Each finger of a robot gripper is kept parallel by a pair of these links, one on either side; a gripper has four, so 3,200 are made a year. A link joins two 16 mm pins exactly 190 mm apart, the same distance as in the driving links beside it, and turns through 54° on bought bronze bushes, 20.04 mm outside and 12 mm long. It moves in a gap of 13.6 mm, between the finger and a pin's head at one end and a spacer and a side plate at the other. When the gripper shuts, the driving link comes within about 29 mm of the line between the pins. Gripping at the finger's tip puts up to 2 kN along each link. Coolant and iron dust are present.

The load is small: 2 kN over the two 7 mm walls beside a bore, 178 mm² in all, gives about 11 MPa. Stiffness, bush length and the gap decide the size. A 12.7 mm S355 sheet holds the whole 12 mm bush and leaves 0.9 mm of side play in the gap.

The outline is two 17 mm radii joined by straight lines, 34 mm wide, well inside the 29 mm limit on the driving link's side. A laser cuts it fast from sheet, which suits 3,200 a year.

Only the two 20 mm bores need accuracy, because their spacing keeps the finger parallel, so they are drilled and reamed. The link is then tumbled, and painted black with both bores plugged, as the bushes are pressed in with only 0.04 mm of interference and paint would add to it.

The model, in OpenSCAD:

```openscad
// Outer link.

$fn = 96;

LINK_SHEET = 12.7;
LINK = 190;
LINK_END = 17;  // radius
LINK_BORE = 20;

linear_extrude(LINK_SHEET)
    difference() {
        hull()
            for (x = [0, LINK])
                translate([x, 0]) circle(r = LINK_END);
        for (x = [0, LINK])
            translate([x, 0]) circle(d = LINK_BORE);
    }
```
